Two uprights carry the trays and screens of a serving robot. Each needs a bracket that ties its foot to the steel deck it stands on.

From the deck's top and the upright's middle line: the upright is 40 mm deep fore and aft, and its flat outer face has M5 threads on the middle line 21, 59 and 97 mm up. The deck has two M5 threads, 24 mm ahead of and behind that line and 15 mm outside the face.

The loaded trays pull each upright backward with 16.5 N m at the foot. One bracket stands on either side of the robot, and a single part number should serve both. That makes 8,000 a year, for dry indoor use.

An angle bent once from 4 mm S235 joins the two faces. It is symmetrical about the upright's middle line, so turned round it fits the other side.

The outer two of the three column screws are 76 mm apart, and they pass on the 16.5 N m as 217 N each. The moment in the upright leg grows downward from the top screw. The leg follows it, from 24 mm wide at its top, 109 mm up, to 66 mm at the lowest screw.

The foot tips about its rear edge, 57 mm from the front screw, which holds 289 N. That pull acts 11 mm outside the leg. With half the foot's width working, it gives 36 MPa.

The holes are 5.5 mm, and the part is zinc-plated.

The part in OpenSCAD (millimetres):

```openscad
// Gusset, drawn where the left one stands in the robot: X forward, Y to the left.
// The deck's top is at z = 241, the upright's middle line at x = 110 and its outer face at y = 115.

$fn = 96;
eps = 0.1;

UPPER_Z = 236;
UPPER_T = 5;
UPPER_TOP = UPPER_Z + UPPER_T;
GUSSET_T = 4;
UPRIGHT_X = 110;
UPRIGHT_Y = 115;
CLEAR = 5.5;  // for M5
GUSSET_FEET = [[UPRIGHT_X - 24, UPRIGHT_Y + 15], [UPRIGHT_X + 24, UPRIGHT_Y + 15]];
GUSSET_Z = [262, 300, 338];
GUSSET_END = [UPRIGHT_Y + 24, 350];  // the foot's end in y, the upright leg's in z
bend_radius = GUSSET_T;  // Inside: one thickness

// The bend's quarter circle, from the upright leg to the foot.
function bend(r) = [
    for (i = [0 : 24])
        let (a = 180 + 90 * i / 24)
        [UPRIGHT_Y + GUSSET_T + bend_radius + r * cos(a),
         UPPER_TOP + GUSSET_T + bend_radius + r * sin(a)]
];

// The sheet's section, as (y, z).
module section() {
    inside = bend(bend_radius);
    polygon(concat(
        bend(bend_radius + GUSSET_T),
        [[GUSSET_END[0], UPPER_TOP], [GUSSET_END[0], UPPER_TOP + GUSSET_T]],
        [for (i = [len(inside) - 1 : -1 : 0]) inside[i]],
        [[UPRIGHT_Y + GUSSET_T, GUSSET_END[1]], [UPRIGHT_Y, GUSSET_END[1]]]
    ));
}

// A sheet bent to its section, from start to end along its bends.
module bent(start, end) {
    translate([start, 0, 0])
        rotate([90, 0, 90])
            linear_extrude(end - start)
                section();
}

// A side view, as (x, z), drawn right across the gusset.
module across(view) {
    translate([0, GUSSET_END[0] + 5, 0])
        rotate([90, 0, 0])
            linear_extrude(GUSSET_END[0] - UPRIGHT_Y + 10)
                polygon(view);
}

module hole(depth = 10) {
    cylinder(d = CLEAR, h = depth, center = true);
}

x = UPRIGHT_X;

difference() {
    intersection() {
        bent(x - 33 - eps, x + 33 + eps);
        across([[x - 33, 200], [x + 33, 200], [x + 33, 262], [x + 12, 350], [x - 12, 350], [x - 33, 262]]);
    }
    for (at = GUSSET_FEET)
        translate([at[0], at[1], UPPER_TOP])
            hole();
    for (z = GUSSET_Z)
        translate([x, UPRIGHT_Y, z])
            rotate([90, 0, 0])
                hole();
}
```
